- The lid of a small humanoid's trunk, which also carries its turning head. The head should sit low, because total height is limited.
- Coordinates in mm: z from the hip axes, x sideways and y fore-aft from the middle.
- Seats: two ledges at z 99, from x 50 to 60 on each side, with M2 threads below at x ±53.25, y ±13. Tabs under them begin at x 48.5.
- Between the tabs, the trunk's front and rear plates stand 40.5 apart and end at z 93.
- Head servo: its 20 mm horn faces down and stays still while the case turns ±90°. Four pilot holes on a 14 circle, M3 centre screw with a 5.6 head. The case begins 6.5 above the horn's face and sweeps a radius of 32. Stall torque 1.67 N m.
- Two shoulder servos below reach z 88 with their lead exits, at x ±27.5, y 0. Their leads, with 7.8 x 2.5 plugs, come up through the lid.
- 1,000 a year.

A flat lid on the ledges would put the horn at z 100. I fold the sheet into a hat section with its middle sunk, so the horn sits at z 93 and the robot is 7 mm shorter. The underside at z 92 still leaves 4 mm over the lead exits.

The sunken part is 40 mm wide, to drop between plates 40.5 mm apart. Its walls stand at x ±46 outside, 2.5 mm clear of the tabs and well outside the head's 32 mm sweep. The rims run out to x ±60 and take four screws.

It is 1 mm aluminium 5052-H32, laser-cut with four bends. Four screws on the 14 mm circle carry the stall torque at 1,670 / (4 x 7) = 60 N each, and an 8 mm centre hole clears the M3 screw's head. Two 12 x 5 mm slots over the lead exits let the plugs through. A 12 mm window interrupts each lower bend.

CAD program (FreeCAD, mm):

```python
"""Top plate. A hat section whose sunken middle carries the head.
Here z = 0 is the underside of the sunken middle, 92 above the hip axes."""

import math
import FreeCAD as App
import Part
from FreeCAD import Vector

T = 1.0
BEND_R = 1.0
SETBACK = BEND_R + T  # from the outside corner of a square bend to its flat
RELIEF = 0.6  # radius of the notch where a bend ends
CORNER_R = 1.0
SCREW_HOLE = 2.2
CENTRE_HOLE = 8.0
SERVO_H = 40.5
FACE = SERVO_H / 2
GROMMET_AT = 9.0
HORN_CIRCLE = 14.0
SIDE_X = 60.0
TAB_TOP = 98.0
TOP_SCREW = (53.25, 13.0)
TOP_HALF = 20.0
NECK_Z, NECK_X = 93.0, 45.0
NECK_WINDOW = 12.0
LEAD_SLOT = (12.0, 5.0)
SHOULDER_CASE_X = SIDE_X - T - FACE
SHOULDER_LEAD_X = SHOULDER_CASE_X - FACE + GROMMET_AT

x, rise = NECK_X - BEND_R, TAB_TOP + 2 * T - (NECK_Z - T)


def hat_half():
    """The +x half of the bent sheet, before any cutouts."""
    def p(px, pz):
        return Vector(px, -TOP_HALF, pz)

    def line(a, b):
        return Part.LineSegment(p(*a), p(*b)).toShape()

    def arc(centre, radius, start, end):
        a, m, b = (math.radians(d) for d in (start, (start + end) / 2, end))
        return Part.Arc(*(p(centre[0] + radius * math.cos(t), centre[1] + radius * math.sin(t))
                          for t in (a, m, b))).toShape()

    low = (x, SETBACK)
    high = (NECK_X + SETBACK, rise - SETBACK)
    edges = [
        line((0, 0), (x, 0)),
        arc(low, SETBACK, -90, 0),
        line((NECK_X + T, low[1]), (NECK_X + T, high[1])),
        arc(high, BEND_R, 180, 90),
        line((high[0], rise - T), (SIDE_X, rise - T)),
        line((SIDE_X, rise - T), (SIDE_X, rise)),
        line((SIDE_X, rise), (high[0], rise)),
        arc(high, SETBACK, 90, 180),
        line((NECK_X, high[1]), (NECK_X, low[1])),
        arc(low, BEND_R, 0, -90),
        line((x, T), (0, T)),
        line((0, T), (0, 0)),
    ]
    return Part.Face(Part.Wire(edges)).extrude(Vector(0, 2 * TOP_HALF, 0))


def holes(places, diameter=SCREW_HOLE):
    return [Part.makeCylinder(diameter / 2, rise + 2, Vector(px, py, -1)) for px, py in places]


def horn_pattern(start=0):
    return [(HORN_CIRCLE / 2 * math.cos(a), HORN_CIRCLE / 2 * math.sin(a)) for a in (math.radians(start + 90 * k) for k in range(4))]


def lead_slot(at):
    """A cutter for a slot along x, centred on x = at."""
    r = LEAD_SLOT[1] / 2
    c = LEAD_SLOT[0] / 2 - r
    wire = Part.Wire([
        Part.LineSegment(Vector(at - c, -r, -1), Vector(at + c, -r, -1)).toShape(),
        Part.Arc(Vector(at + c, -r, -1), Vector(at + c + r, 0, -1), Vector(at + c, r, -1)).toShape(),
        Part.LineSegment(Vector(at + c, r, -1), Vector(at - c, r, -1)).toShape(),
        Part.Arc(Vector(at - c, r, -1), Vector(at - c - r, 0, -1), Vector(at - c, -r, -1)).toShape(),
    ])
    return Part.Face(wire).extrude(Vector(0, 0, T + 2))


half = hat_half()
half = half.makeFillet(CORNER_R, [e for e in half.Edges
                                  if abs(e.CenterOfMass.x - SIDE_X) < 1e-4 and e.Length < 2 * T])

# The neck window runs from the sunken middle through the bend into the wall
floor_window = Part.makeBox(SETBACK + 3, NECK_WINDOW, SETBACK + 1,
                            Vector(x - SETBACK, -NECK_WINDOW / 2, -1))
floor_window = floor_window.makeFillet(RELIEF, [e for e in floor_window.Edges
                                                if e.BoundBox.ZLength > 1
                                                and abs(e.CenterOfMass.x - (x - SETBACK)) < 1e-4])
window_top = SETBACK * 1.5
wall_window = Part.makeBox(3, NECK_WINDOW, window_top + 1, Vector(x, -NECK_WINDOW / 2, -1))
wall_window = wall_window.makeFillet(RELIEF, [e for e in wall_window.Edges
                                              if e.BoundBox.XLength > 1
                                              and abs(e.CenterOfMass.z - window_top) < 1e-4
                                              and e.BoundBox.YLength < 1])
half = half.cut(floor_window).cut(wall_window)

for cutter in [lead_slot(SHOULDER_LEAD_X)] + holes([(TOP_SCREW[0], k * TOP_SCREW[1]) for k in (-1, 1)]):
    half = half.cut(cutter)

plate = half.fuse(half.mirror(Vector(0, 0, 0), Vector(1, 0, 0))).removeSplitter()
for cutter in holes([(0, 0)], CENTRE_HOLE) + holes(horn_pattern()):
    plate = plate.cut(cutter)

result = plate.removeSplitter()
Part.show(result)
```
